Under each tail panel of a drone a servo's arm moves the control surface through a short pushrod. Design the fairing over this linkage. Datum: the hinge line; distances ahead of it and below the chord plane.

- The servo's shaft is 47 mm ahead. Arm and surface lever are both 13.5 mm long and point down, with rounded ends of up to 2.8 mm radius.
- The rod's ball links are 3.6 mm in radius, so they reach 17.1 mm down.
- Across, the linkage, with its screws, takes up 5.5 mm to one side of the rod and 4.5 mm to the other.
- The surface swings 25° each way and must never touch the fairing.
- The fairing stands on a cover flush with the skin, which lies about 8 mm below the chord plane at the servo and 5.4 mm at the hinge.
- Airspeed to 30 m/s; air loads are negligible, knocks in the car are not.
- Two per aircraft, 200 a year.

This is a small hollow blister with a curved edge to match the skin, so I print it in tough resin and paint it. The wall is 1.2 mm, for knocks rather than air.

The linkage sets the section: 16.8 mm wide outside, with a round bottom 20.6 mm below the chord plane. Inside, that leaves 2.3 mm under the ball links and 1.3 mm beside the ends of their screws, where the round bottom already curves in. The tightest place is the levers' lower edge, where the round bottom comes within about 0.7 mm, so the fairing has to be glued on centre.

The nose is rounded over 17 mm and begins 71 mm ahead of the hinge. The rear end is open, 9 mm behind the hinge, so the surface's lever can swing and water runs out. Behind the hinge line the upper edge is cut away at a slope, which keeps it clear of the surface at full throw.

The part in CadQuery (millimetres):

```python
"""Tail link fairing."""

import math
import cadquery as cq

FOIL_SKIN = 1.1
BOND = 0.15

# The tail in its own frame: x along the span, y along the chord, z normal to it.
SWEEP = 0.243  # of the leading edge, mm a mm
CHORD = 177  # at x = 0
RAKE = 0.018  # of the trailing edge, mm a mm
THICKNESS = 0.11
HORN = 146
FLAP_CHORD = 40
SERVO_AHEAD = 47


def leading(x):
    return SWEEP * x


def trailing(x):
    return CHORD + RAKE * x


def height(x, y):
    """The underside of a NACA four-digit section with a blunt trailing edge."""
    chord = trailing(x) - leading(x)
    share = (y - leading(x)) / chord
    half = 5 * THICKNESS * (0.2969 * share**0.5 - 0.126 * share - 0.3516 * share**2 + 0.2843 * share**3 - 0.1036 * share**4)
    return -(half * chord + (FOIL_SKIN + BOND) * share)


# The frame of the control: on the hinge line at the horn, with x along the hinge.
control = cq.Location((HORN, trailing(HORN) - FLAP_CHORD, 0), (0, 0, 1), math.degrees(math.atan(RAKE)))


def control_height(x, y):
    at = (control * cq.Location((x, y, 0))).toTuple()[0]
    return height(at[0], at[1])


half, bottom, shoulder, end = 8.4, -20.6, -SERVO_AHEAD - 7, 9


def section(wall, turn):
    size = math.cos(math.radians(turn))
    wide, deep = (half - wall) * size**0.6, -6 + (bottom + wall + 6) * size
    y = shoulder - (17 - wall) * math.sin(math.radians(turn))
    return (
        cq.Workplane("XZ", origin=(0, y, 0))
        .moveTo(wide, deep + wide)
        .lineTo(wide, 2)
        .lineTo(-wide, 2)
        .lineTo(-wide, deep + wide)
        .threePointArc((0, deep), (wide, deep + wide))
        .close()
    )


def blister(wall):
    nose = cq.Solid.makeLoft([section(wall, turn).val() for turn in (78, 62, 42, 21, 0)])
    body = section(wall, 0).extrude(-(end - shoulder + wall))
    return body.union(cq.Workplane(obj=nose))


skin_line = [(y, min(control_height(x, y) for x in (-half, half)) - 0.05) for y in range(-74, 0, 6)]
above = (
    cq.Workplane("YZ")
    .spline(skin_line)
    .lineTo(-1.5, -7.6)
    .lineTo(end + 1, -12)  # clear of the surface at full throw
    .lineTo(end + 1, 5)
    .lineTo(-74, 5)
    .close()
    .extrude(20, both=True)
)

result = blister(0).cut(blister(1.2)).cut(above)
```
